Cables crossing the cabinet of a large machine need a rail to which they can be tied by hand, anywhere up to 560 mm to either side of the cabinet's middle. One rail stands on a flat 2 mm steel shelf and an identical one hangs under the 2 mm steel roof, where cut-outs in the sheet begin 639 mm from the middle; each carries less than 5 kg of cable, indoors and dry. With two in a machine, 80 are made a year.

This is a hat-shaped bar: two feet on the sheet, two short legs, and a long back to which cables are tied at any point. It is bent from 16 x 8 mm flat bar in S235, which needs no tooling of its own at 80 a year. The feet are welded on, and bar and sheet are powder coated together.

The straight back runs 588 mm each way, past the last tie at 560 mm. The feet end at 636 mm, 3 mm before the roof's cut-outs.

Its underside is 26 mm off the sheet, so a tie can be threaded round it. With bends of 8 mm inside radius, only 2 mm of straight leg remains, so it can hardly sit lower.

Suppose all 50 N hangs at mid-span and the ends give no restraint. The stress is then 50 x 1,200 / 4 / 171 = 88 N/mm². On the same assumptions a bar 4 mm thick would see four times that, past the 235 N/mm² at which S235 yields.

The part in CadQuery (millimetres):

```python
"""Long tie bar. Flat bar, bent to a hat and welded on by its feet; cables are tied along it."""

import cadquery as cq

TIE_W, TIE_T, TIE_FOOT = 16, 8, 36  # flat bar, and from a leg to its foot's end

length, height = 1200, 30
inside, under = (length - TIE_T) / 2, height - TIE_T / 2
outside, end = inside + TIE_T, length / 2 + TIE_FOOT

# Right half of the hat's profile, (x, z)
half = [
    (inside, under),
    (inside, 0),
    (end, 0),
    (end, TIE_T),
    (outside, TIE_T),
    (outside, under + TIE_T),
]


def at_bend(edge):
    """True for edges at the legs, false for those at the feet's ends."""
    return abs(edge.Center().x) < length / 2 + TIE_T


bar = (
    cq.Workplane("XZ")
    .polyline(half + [(-x, z) for x, z in reversed(half)])
    .close()
    .extrude(TIE_W / 2, both=True)
)

# Bends: one thickness inside, two outside
bar = bar.edges("|Y").edges("not(<Z or >Z)").filter(at_bend).fillet(TIE_T)
bar = bar.edges("|Y").edges("<Z or >Z").filter(at_bend).fillet(2 * TIE_T)

result = bar
```
